A gantry palletizer's posts stand in pairs, and each pair is joined near the floor by an I-shaped tie. This part is the tie's upper or lower band. It fits between two end plates, 198 mm wide and 220 mm high, whose inner faces are 2,130 mm apart. It meets the edge of a centre web 170 mm high and 6 mm thick. A conveyor frame passes 120 mm above the tie's axis. The worst load is a person stepping on the middle of the tie, 1.5 kN down or sideways. It works in a dusty indoor hall, and 36 are needed a year.

The part only has to be straight, weldable and cheap, so it is a hot-rolled S235 flat sawn to 2,130 mm and painted with the finished tie. No holes are needed, because the end plates take the bolts.

The width is 190 mm. That leaves 4 mm of end plate showing on each side for a weld fillet. The flat is 10 mm thick, so its outer face lies 95 mm from the tie's axis, 25 mm clear of the conveyor frame.

Strength does not set these sizes. A 1.5 kN step at mid-span gives 1.5 x 2.13 / 4 = 0.8 kN m. Sideways, the two bands together have a section modulus of 120 cm³, so the stress is about 7 MPa. The rolled edges, rounded 1.5 mm, are left as delivered and hold paint well.

The part in CadQuery (millimetres):

```python
"""Tie flange, drawn about its own centre, which lies 90 mm above or below the tie's axis; x runs along the tie."""

import cadquery as cq

FLAT_R = 1.5  # the edges of hot-rolled flats
POST_X = 1180
POST = 200
TIE_W = 200
TIE_FLANGE = 10
TIE_END_T = 15
TIE_L = 2 * (POST_X - POST / 2 - TIE_END_T)


def rolled_flat(start, end, width, thickness):
    """A hot-rolled flat along X."""
    return (
        cq.Workplane("YZ")
        .workplane(offset=start)
        .rect(width, thickness)
        .extrude(end - start)
        .edges("|X")
        .fillet(FLAT_R)
    )


def make_tie_flange():
    return rolled_flat(-TIE_L / 2, TIE_L / 2, TIE_W - 10, TIE_FLANGE)


result = make_tie_flange()
```
